A robot's turning base ends its travel against a buffer on a rod, and a post holds each end of that rod above a welded steel deck. Measured from the deck, the 40 mm rod's axis is 62 mm up and the turntable's underside 135 mm. The buffer, 100 mm across with a 39 mm bore, pushes along the rod on the post's inner face; the rod ends flush with the outer face, under a bolted 55 mm washer, so that the rod ties both posts together. In a crash at full speed expect about 30 kN along the rod, in either direction. The place is dusty but dry, and 120 posts are needed a year.

The post is a short cantilever, so its thickness at the deck decides. I laser-cut it from 25 mm S235 plate and weld it to the deck. At the foot the section is 100 x 25 mm, or 10,400 mm3. Because the rod ties the posts, each takes about 15 kN: 15,000 x 62 / 10,400 = 89 MPa. If one post had to take all of it, the stress would be 179 MPa, still under the yield of 225 for S235 of this thickness.

The width of 100 mm matches the buffer. The hole is 40.5 mm, so the rod slides in after welding, and the 55 mm washer still covers its edge all round. The post ends 102 mm above the deck, which leaves about 20 mm of steel over the hole and 33 mm to the turntable. The top corners are rounded to 25 mm.

The part in build123d (millimetres):

```python
"""Stop post, drawn lying flat: its foot on the deck is y = 0, its height runs along y, and the rod runs along z."""

from functools import cache
from build123d import *

UP = (0, 0, 1)
FRONT = (0, 1, 0)
RIGHT = (1, 0, 0)
HIGH = (Align.CENTER, Align.CENTER, Align.MAX)
CUT = Mode.SUBTRACT
DRAG_UP = 62
DRAG_ROD_D = 40
POST_W = 100
POST_T = 25


def facing(points, level, way):
    """Places on a face at that level, their z along its outward normal; the points are given in the other two axes."""
    k = [abs(v) for v in way].index(1)
    return [Location(Plane((*p[:k], level, *p[k:]), x_dir=FRONT if k == 0 else RIGHT, z_dir=way)) for p in points]


def drill(places, d, depth):
    with Locations(*places):
        Cylinder(d / 2, depth, align=HIGH, mode=CUT)


@cache
def make_stop_post():
    with BuildPart() as post:
        with BuildSketch() as outline:
            Rectangle(POST_W, DRAG_UP + DRAG_ROD_D, align=(Align.CENTER, Align.MIN))
            fillet(outline.vertices().group_by(Axis.Y)[-1], 25)
        extrude(amount=POST_T)
        drill(facing([(0, DRAG_UP)], POST_T, UP), DRAG_ROD_D + 0.5, POST_T)
    return post.part


result = make_stop_post()
```
